- Holds a robot's wheel axle on the tub's side wall and centres the motor housing behind it.
- Datum: wall's outer face on the axle line; outward is positive.
- Wall: 6 mm thick, 52.4 mm hole, painted.
- Motor housing, inside the wall: 52 H7 register, 15 mm deep, and four M8 threads on a 75 mm circle.
- Axle: two 20 × 42 × 12 bearings, at −14 to −2 and 26 to 38 mm, with a spacer between their outer rings; then a ground 25 mm collar out to 56 mm.
- The wheel's hub starts at 56 mm. Its turning rim leaves 125 mm of diameter.
- Load at the tyre, 65.5 mm out: 440 N upward and 350 N sideways at 130 mm radius.
- Tyre spray and puddles; no water may reach the bearings or pass the wall.
- Needed: 800 a year.

Everything that must run true is round and on one axis, so I turn it from 6061-T6 bar. The spigot, flange face and both 42 mm bearing seats are cut in one chucking, because one straight bore reaches them all from the inner end.

That bore stops at a 2 mm web, which is the outer bearing's shoulder. A circlip groove at the other end shuts the bearings in. Beyond the web a 40 mm seat takes a 25 × 40 × 7 lip seal on the collar. The housing ends at 48 mm, 8 mm short of the hub.

The spigot is 51.96 mm in diameter and 20 mm long: 6 mm for the wall and 14 mm in the register. Under the circlip groove 3.7 mm of wall remains.

The flange is 100 × 10 mm. Its face has a groove 2.25 mm deep for a 3 mm O-ring, squeezed by a quarter. The groove lies outside the screws, so their heads need seals of their own.

CAD program (build123d, mm):

```python
"""Bearing housing."""

from build123d import *

LOW = (Align.CENTER, Align.CENTER, Align.MIN)
CLEAR = {3: 3.4, 4: 4.5, 5: 5.5, 6: 6.6, 8: 9}
BEARING_OD = 42
BEARING_W = 12
BEARING_SPAN = 40
INNER_BEARING = -14
OUTER_BEARING = INNER_BEARING + BEARING_SPAN
COLLAR = OUTER_BEARING + BEARING_W
SPIGOT_D, SPIGOT_L, FLANGE_D, FLANGE_T, HOUSING_D, HOUSING_L, HOUSING_PCD = 52, 20, 100, 10, 54, 48, 75
O_RING_D, O_RING_CORD, O_GROOVE_W, O_GROOVE_DEEP = 88, 3, 4, 2.25  # outside the screws: squeezed 25%, the groove 79% full
WEB_D = 37
WEB_T = 2
SEAL_OD = 40
BORE_CLIP = (44.5, 1.85, 1.75)
PLAY = 0.02
SPIGOT_SEAT = SPIGOT_D - 2 * PLAY


def turned(profile, mode=Mode.ADD):
    """Adds the body of a (radius, height) outline about z."""
    revolve(Face(Wire.make_polygon([(r, 0, z) for r, z in profile])), Axis.Z, mode=mode)


def housing_outside():
    """(radius, place) from the spigot's end to the seal's end."""
    return [(SPIGOT_SEAT / 2 - 1, -SPIGOT_L), (SPIGOT_SEAT / 2, 1 - SPIGOT_L), (SPIGOT_SEAT / 2, 0), (FLANGE_D / 2 - 0.5, 0), (FLANGE_D / 2, 0.5), (FLANGE_D / 2, FLANGE_T - 1),
            (FLANGE_D / 2 - 1, FLANGE_T), (HOUSING_D / 2 + 3, FLANGE_T), (HOUSING_D / 2, FLANGE_T + 3), (HOUSING_D / 2, HOUSING_L - 1), (HOUSING_D / 2 - 1, HOUSING_L)]


bore, groove, seat = BEARING_OD / 2, BORE_CLIP[0] / 2, COLLAR + WEB_T
with BuildPart() as housing:
    turned(housing_outside() + [(SEAL_OD / 2 + 0.3, HOUSING_L), (SEAL_OD / 2, HOUSING_L - 0.9), (SEAL_OD / 2, seat), (WEB_D / 2, seat), (WEB_D / 2, COLLAR), (bore, COLLAR),
                                (bore, INNER_BEARING), (groove, INNER_BEARING), (groove, INNER_BEARING - BORE_CLIP[1]), (bore, INNER_BEARING - BORE_CLIP[1]), (bore, 0.5 - SPIGOT_L), (bore + 0.5, -SPIGOT_L)])
    with PolarLocations(HOUSING_PCD / 2, 4, 45):
        Cylinder(CLEAR[8] / 2, FLANGE_T, align=LOW, mode=Mode.SUBTRACT)
    with BuildSketch():  # the O-ring's groove
        Circle((O_RING_D + O_RING_CORD + O_GROOVE_W) / 2)
        Circle((O_RING_D + O_RING_CORD - O_GROOVE_W) / 2, mode=Mode.SUBTRACT)
    extrude(amount=O_GROOVE_DEEP, mode=Mode.SUBTRACT)

result = housing.part
```
